Inside the dry housing of a pool robot, a gearmotor drives a magnet rotor that works through the housing wall. The bracket holds this motor by its face. Along the shaft the magnets pull the motor toward the wall with about 105 N, all the time, and the drive torque peaks at 2 N m.

Zero is the motor's face, on its axis. The motor is 42 mm across and 119 mm long behind the face, which has a 22 mm pilot 2 mm high and four M4 threads on a 35 mm circle, at 45° to upright. Four plastic bosses for 3.5 mm screws end 29.4 mm below the axis, 27 mm to either side, at 15 and 49 mm behind the face. The rotor's hub begins 9.7 mm in front of the face. The rotor is 68 mm across and runs at least 1.2 mm from the wall. Screws are driven from above with the motor in place. 4,000 a year, in dry air.

The steady 105 N pull decides this part, because any sag closes the gap between rotor and wall. An L of 4 mm aluminium sheet is stiff enough and needs only a laser cut and one bend.

The pull acts 25.4 mm above the foot, so the upright sees 2,670 N mm at the bend. Across 66 × 4 mm that is 15 MPa, far below what 5052-H32 yields at. As for sag, with 352 mm⁴ and 70,000 MPa the foot lets the bend turn by 0.0033 rad, which moves the shaft 0.09 mm, and the upright bends 0.03 mm more. That makes 0.12 mm at the shaft and about 0.3 mm at the rotor's upper edge, so most of the 1.2 mm gap stays. The upright stands in front of the motor, so the magnets press the motor onto it instead of pulling on its screws.

The foot runs back under the motor to the far bosses, which hold it down against tipping. Its width of 66 mm leaves 6 mm outside the screw centres, and these lie clear of the 42 mm motor, so a driver reaches them from above. A 22.3 mm hole takes the pilot. With M4 button heads on the front, over 3 mm remains to the rotor.

The model, in OpenSCAD:

```openscad
// Motor bracket. Bent from sheet; z is up, and the motor's face looks toward -y.
// The origin lies 141.4 mm below the motor's axis and 61 mm behind its face.

$fn = 96;
eps = 0.01;

CLEAR = 4.5;  // clearance hole for a 4 mm screw
AXLE_Z = 100;
MODULE = 2;
RING_TEETH = 72;
PINION_TEETH = 18;
PINION_ANGLE = 130;
GEAR_CENTRES = MODULE * (RING_TEETH - PINION_TEETH) / 2;
PINION_Z = AXLE_Z + GEAR_CENTRES * sin(PINION_ANGLE);
MOTOR_FACE = 61;
MOTOR_PILOT = 22;
MOTOR_PCD = 35;
BRACKET_T = 4;
BRACKET_W = 66;
BRACKET_FOOT = 112;
BRACKET_TOP = 165;
BRACKET_TOE = 4;
BRACKET_CORNER = 5;
BRACKET_SCREWS = [for (x = [-27, 27], v = [12, 46]) [x, v]];

function polar(radius, angle) = radius * [cos(angle), sin(angle)];

// Points of an arc from angle a0 to a1.
function arc(centre, radius, a0, a1, steps = 24) =
    [for (i = [0:steps]) centre + polar(radius, a0 + (a1 - a0) * i / steps)];

// A straight round cutter from z0 to z1, overrunning both ends.
module hole(diameter, z0, z1, at = [0, 0])
    translate([at[0], at[1], z0 - eps])
        cylinder(d = diameter, h = z1 - z0 + 2 * eps);

// A plate outline across the bracket's width, from y0 to y1, with rounded corners.
module outline(y0, y1)
    offset(r = BRACKET_CORNER) offset(delta = -BRACKET_CORNER)
        translate([-BRACKET_W / 2, y0])
            square([BRACKET_W, y1 - y0]);

MOTOR_SCREWS = [for (k = [0:3]) polar(MOTOR_PCD / 2, 45 + 90 * k)];

face = -MOTOR_FACE - BRACKET_T;
back = -MOTOR_FACE;
bend = [back + BRACKET_T, BRACKET_FOOT + 2 * BRACKET_T];
section = concat(
    [[face, BRACKET_TOP]],
    arc(bend, 2 * BRACKET_T, 180, 270),
    [[-BRACKET_TOE, BRACKET_FOOT], [-BRACKET_TOE, BRACKET_FOOT + BRACKET_T]],
    arc(bend, BRACKET_T, 270, 180),
    [[back, BRACKET_TOP]]
);

difference() {
    intersection() {
        rotate([90, 0, 90])
            linear_extrude(BRACKET_W, center = true)
                polygon(section);

        // Rounded top corners of the motor plate
        rotate([90, 0, 0])
            linear_extrude(-face + 1)
                outline(BRACKET_FOOT - 2 * BRACKET_CORNER, BRACKET_TOP);

        // Rounded toe corners of the foot
        translate([0, 0, BRACKET_FOOT - 1])
            linear_extrude(BRACKET_TOP - BRACKET_FOOT + 2)
                outline(face - 2 * BRACKET_CORNER, -BRACKET_TOE);
    }

    // Motor screws and pilot
    rotate([90, 0, 0]) {
        for (p = MOTOR_SCREWS)
            hole(CLEAR, MOTOR_FACE, -face, [p[0], PINION_Z + p[1]]);
        hole(MOTOR_PILOT + 0.3, MOTOR_FACE, -face, [0, PINION_Z]);
    }

    // Foot screws
    for (s = BRACKET_SCREWS)
        hole(4, BRACKET_FOOT, BRACKET_FOOT + BRACKET_T, [s[0], -s[1]]);
}
```
